- This shaft carries a rotating platter of laboratory samples and the gear wheel that drives it.
- Heights run from the underside of the lower bearing.
- Two 6004 bearings (20 bore) sit at 0 to 12 and 36 to 48; their inner rings, with a spacer sleeve 24 mm long between them, are clamped together by an M20 x 1 locknut, 6 mm thick, under the lower one.
- The wheel's hub occupies 71 to 91: bore 28, keyway 8 wide and 3.3 deep for a key 16 long. It must not move axially. Above it a space 41 mm across is free.
- The platter rests at 115, in a socket 28 across and 3.5 deep. It has three M4 clearance holes at 60°, 180° and 300° and a 4 mm dowel hole at 0°, all on a 9.5 mm radius.
- The base plate lies at -12.2.
- Loads: 7 N m of torque and 10.5 N m of tilt.
- Occasional splashes of acid; 300 a year.

Tilt is greatest at the upper bearing. On a 20 mm journal it makes 10,500 / 785 = 13 MPa, so the bearings' own bore is strong enough and the shaft needs no larger ones.

I turn it from 303 stainless bar, which stands the splashes and cuts well. The journal runs through both bearings to a 26 mm shoulder, against which the locknut clamps the stack. An undercut ends the thread.

A 34 mm collar, 4 mm high, carries the wheel from below. The seat above it is 27.97 mm, for a sliding fit in the 28 mm bore, and a groove for a standard circlip holds the wheel down. The keyway is 4 mm deep.

The same diameter runs on to the top and centres the platter. Three M4 threads, 10 mm deep, hold it there, and a single reamed dowel hole lets it go on only one way. The lower end stops 3.2 mm above the base plate.

CAD program (FreeCAD, mm):

```python
"""Spindle; z = 0 lies 27 mm below the underside of the lower bearing."""

import math
import FreeCAD as App
import Part
from FreeCAD import Vector

PITCH = {4: 0.7}  # ISO 261 coarse threads
LEAD_IN, EDGE = 0.5, 0.3
DOWEL_TIGHT = 3.97


def circle_of(radius, angles, z):
    return [Vector(radius * math.cos(math.radians(a)), radius * math.sin(math.radians(a)), z) for a in angles]


BEARING_LOW = 27
BEARING_GAP = 24
BEARING_W = 12
BEARING_BORE = 20
BEARING_HIGH = BEARING_LOW + BEARING_W + BEARING_GAP
SPINDLE_LOW = 18
SPINDLE_TOP = 142
SPINDLE_D = 28
WHEEL_Z = 98
WHEEL_HUB = 20
CLIP_Z = WHEEL_Z + WHEEL_HUB
KEY_L = 16
KEY_W = 8
KEY_Z = WHEEL_Z + WHEEL_HUB / 2
SPINDLE = [(0, SPINDLE_LOW), (BEARING_BORE, SPINDLE_LOW, 0.8), (BEARING_BORE, BEARING_LOW - 1), (18.4, BEARING_LOW - 1), (18.4, BEARING_LOW + 1),
           (BEARING_BORE, BEARING_LOW + 1), (BEARING_BORE, BEARING_HIGH + BEARING_W), (26, BEARING_HIGH + BEARING_W, EDGE), (26, WHEEL_Z - 4), (34, WHEEL_Z - 4, EDGE),
           (34, WHEEL_Z, EDGE), (SPINDLE_D - 0.03, WHEEL_Z), (SPINDLE_D - 0.03, CLIP_Z), (26.6, CLIP_Z), (26.6, CLIP_Z + 1.6), (SPINDLE_D - 0.03, CLIP_Z + 1.6),
           (SPINDLE_D - 0.03, SPINDLE_TOP, LEAD_IN), (0, SPINDLE_TOP)]
THIRDS = (60, 180, 300)
PLATTER_SCREW_R = 9.5
PLATTER_DOWEL = (0,)


def half_section(profile):
    """The section of a round piece from its diameters and heights; a point's third number chamfers that corner."""
    spots = [Vector(p[0] / 2, 0, p[1]) for p in profile]
    points = []
    for before, here, after, p in zip(spots[-1:] + spots, spots, spots[1:] + spots[:1], profile):
        if len(p) > 2:
            points.append(here + (before - here).normalize() * p[2])
            points.append(here + (after - here).normalize() * p[2])
        else:
            points.append(here)
    return Part.Face(Part.makePolygon(points + points[:1]))


def turned(profile):
    return half_section(profile).revolve(Vector(0, 0, 0), Vector(0, 0, 1), 360)


def bores(d, depth, points, pitch=0):
    """Like holes that go down from the points.

    Threads at their major diameter; a blind hole ends in the drill's point, three pitches below a thread.
    """
    core = d - pitch
    deep = depth + 3 * pitch
    step = [(core, depth), (core, deep)] if pitch else []
    bore = turned([(0, -1), (d, -1), (d, depth), *step, (0, deep + 0.3 * core)])
    down = App.Rotation(Vector(1, 0, 0), 180)
    return [bore.transformed(App.Placement(at, down).toMatrix()) for at in points]


def keyway():
    x = SPINDLE_D / 2 - 4
    r = KEY_W / 2
    low, high = KEY_Z - KEY_L / 2, KEY_Z + KEY_L / 2
    a, b = Vector(x, -r, low + r), Vector(x, r, low + r)
    c, d = Vector(x, r, high - r), Vector(x, -r, high - r)
    slot = Part.Wire([
        Part.Arc(a, Vector(x, 0, low), b).toShape(),
        Part.LineSegment(b, c).toShape(),
        Part.Arc(c, Vector(x, 0, high), d).toShape(),
        Part.LineSegment(d, a).toShape(),
    ])
    return Part.Face(slot).extrude(Vector(5, 0, 0))


SPINDLE_HOLES = bores(4, 10, circle_of(PLATTER_SCREW_R, THIRDS, SPINDLE_TOP), PITCH[4]) + bores(DOWEL_TIGHT, 8, circle_of(PLATTER_SCREW_R, PLATTER_DOWEL, SPINDLE_TOP))

spindle = turned(SPINDLE).cut(keyway())
for hole in SPINDLE_HOLES:
    spindle = spindle.cut(hole)

result = spindle
Part.show(result)
```
